This is the face of the control console on a walk-behind lifter: the operator stands behind it and looks forwards and down. x runs forwards from the steering axis, z up from the ground.

Side plates close the console at 108 left and right of the middle. A front wall meets your piece at x = 104, z = 1,005. The mounting bracket's upper face is at z = 742. With the boom raised, its tail comes down to x = -40, z = 1,035; stay 100 clear, the gap that ISO 13854 asks for a hand.

It carries:
- a hand lever, through a 22.3 hole in a level surface at x = -92, 55 left, with a base 60 x 170 centred on the console
- four switches and buttons and a battery meter, 22.3 holes, collars up to 36
- two 50 mm vacuum gauges with 58 flanges

Rain falls on it. 60 a year.

The lever wants a level surface and the gauges want to face the eye, so one sheet is folded into a shelf, a slope and a short top, with a drop at the back. It is 2 mm DC01, laser-cut with all its holes and bent three times. One piece leaves no seam across the faces that rain hits.

The shelf is at z = 855 and 83 deep, enough for the 60 mm lever base. The panel rises at about 52° over 146 mm. Its four switches sit in a row 36 up the slope at 54 pitch, leaving at least 18 between collars. Gauges and meter are above them, 100 up and 56 apart, so a hand on a button does not hide them.

The top is at z = 970, 35 below the front wall's present edge, for the sake of the boom's tail. With the top at 1,005 and the shelf at 890, the slope would stay only about 85 clear of the tail, 15 short of the 100 a hand needs, and over the meter's collar, 8 high, just 77 would be left. With shelf, slope and top all 35 lower, the tail stays about 107 from the sheet and 103 from the meter. The designers of the side plates and the front wall are asked to bring their upper edges down by the same 35, the wall's to z = 970 at x = 104, and to leave their holes at the heights they have. The back edge ends at 745, 3 above the bracket. Width is 216, to fit between the side plates.

The part in CadQuery (millimetres):

```python
"""Console top."""

import math
import cadquery as cq


def polar(origin, length, angle):
    return origin[0] + length * math.cos(math.radians(angle)), origin[1] + length * math.sin(math.radians(angle))


def heading(a, b):
    return math.degrees(math.atan2(b[1] - a[1], b[0] - a[0]))


SKIN = 2  # sheet of the console
CONSOLE = [(-128, 745), (-128, 855), (-45, 855), (45, 970), (104, 970), (166, 745)]  # low enough to keep panel and meter 100 from the boom's tail (ISO 13854)
CONSOLE_Y = 110
PANEL_HOLE = 22.3
GAUGE_D = 50
LEVER_X = -92
LEVER_Y = 55
PANEL_SWITCHES = [(36, 54 * (k - 1.5)) for k in range(4)]  # up the slope and across
PANEL_GAUGES, PANEL_METER = [(100, y) for y in (-56, 56)], (100, 0)


def turns(points):
    """How far a line turns to the left at each of its points."""
    return [0, *[(heading(b, c) - heading(a, b) + 180) % 360 - 180 for a, b, c in zip(points, points[1:], points[2:])], 0]


def shifted(points, distance):
    """The line that runs this far to the left of the given one."""
    ways = [heading(a, b) for a, b in zip(points, points[1:])]
    return [polar(p, distance / math.cos(math.radians(turn / 2)), way + turn / 2 + 90) for p, way, turn in zip(points, ways[:1] + ways, turns(points))]


def folded(points, t, r, y):
    """A folded sheet that lies to the left of a line in x and z, from -y to y, with bends of inner radius r."""
    left = shifted(points, t)
    sheet = cq.Workplane("XZ").polyline([*points, *left[::-1]]).close().extrude(y, both=True)
    for p, q, turn in zip(points, left, turns(points)):
        if turn:
            outer, inner = (p, q) if turn > 0 else (q, p)
            for (x, z), radius in ((outer, r + t), (inner, r)):
                sheet = sheet.edges("|Y").edges(cq.selectors.NearestToPointSelector((x, 0, z))).fillet(radius)
    return sheet


def aimed(a, b, y=0):
    """At a, with x pointing to b; both are given in x and z."""
    dx, dz = b[0] - a[0], b[1] - a[1]
    return cq.Plane(origin=(a[0], y, a[1]), xDir=(dx, 0, dz), normal=(-dz, 0, dx))


SLOPE = aimed(CONSOLE[2], CONSOLE[3])


def make_console_top():
    top = folded(CONSOLE[4::-1], SKIN, SKIN, CONSOLE_Y - SKIN)
    lever = cq.Workplane("XY", origin=(0, 0, CONSOLE[1][1]))
    slope = cq.Workplane(SLOPE)
    return (
        top.copyWorkplane(lever)
        .pushPoints([(LEVER_X, LEVER_Y)])
        .hole(PANEL_HOLE, 2 * SKIN)
        .copyWorkplane(slope)
        .pushPoints([*PANEL_SWITCHES, PANEL_METER])
        .hole(PANEL_HOLE, 2 * SKIN)
        .copyWorkplane(slope)
        .pushPoints(PANEL_GAUGES)
        .hole(GAUGE_D + 0.4, 2 * SKIN)
    )


result = make_console_top()
```
